Once a stator slot is wound, its 2.4 mm mouth toward the rotor has to be closed, so that no wire can creep out or touch the tooth tips. Counted from the motor's axis, the slot begins at radius 26.2 mm, 4.6 mm wide, and widens by 0.35 mm for each millimetre outward; paper 0.25 mm thick already lines both flanks from radius 26.3 mm, with 0.03 mm of play, and stands 2.5 mm out of the 76 mm stack at each end. The piece goes in lengthwise over the wires, sees 140 C and a 1,500 V test, and is needed 54,000 times a year.

A flat strip would close the mouth but leave a path round its edges to the steel. I fold a channel instead: its web lies across the mouth, and its legs stand inside the lining and lap it by 3.4 mm, up to radius 29.7 mm. Inside the stack, any leak has to creep along that lap; at the ends the way to the steel is shorter, the 2.5 mm by which channel and lining stand out.

The web is just under 4 mm wide, so it overlaps the tooth tips by about 0.8 mm each side of the mouth, rounded corners included, and cannot fall through. Legs and web follow the slot's taper, with 0.03 mm of play to the lining so that the channel slides.

Aramid card of 0.25 mm stands the heat and is stiff enough, once folded, to be pushed in from the end. The length is 81 mm, level with the lining. Blanks are cut on a steel-rule die and folded hot.

CAD program (CadQuery, mm):

```python
"""Slot wedge. A channel that closes the slot's mouth; its legs stand inside the liner's."""

import math
import cadquery as cq

LAMINATION_THICK, LAMINATIONS = 0.5, 152
STACK_LONG = LAMINATIONS * LAMINATION_THICK
SLOTS = 18
SLOT_PITCH = 360 / SLOTS
TOOTH_WIDE = 4.6
SLOT_TOP = 26.2
SLOT_CORNER = 0.6
PAPER, PAPER_PLAY, CUFF = 0.25, 0.03, 2.5
WEDGE_TOP = SLOT_TOP + 3.5


def slope(angle):
    return math.tan(math.radians(angle))


def slot_half_width(radius, inset=0.0):
    """Slots taper, so that the teeth between them have parallel sides."""
    return radius * slope(SLOT_PITCH / 2) - (TOOTH_WIDE / 2 + inset) / math.cos(math.radians(SLOT_PITCH / 2))


def slot_prism(top, floor, inset, top_round):
    """The part of the slot on +x that lies between two radii."""
    narrow, wide = slot_half_width(top, inset), slot_half_width(floor, inset)
    return (
        cq.Workplane("XY")
        .polyline([(top, -narrow), (floor, -wide), (floor, wide), (top, narrow)])
        .close()
        .extrude(STACK_LONG / 2 + CUFF, both=True)
        .edges("|Z and <X")
        .fillet(top_round)
    )


outer, inner = PAPER_PLAY, PAPER_PLAY + PAPER
outside = slot_prism(SLOT_TOP + outer, WEDGE_TOP, inner + outer, SLOT_CORNER - outer)
inside = slot_prism(SLOT_TOP + inner, WEDGE_TOP, 2 * inner, SLOT_CORNER - inner)

result = outside.cut(inside)
```
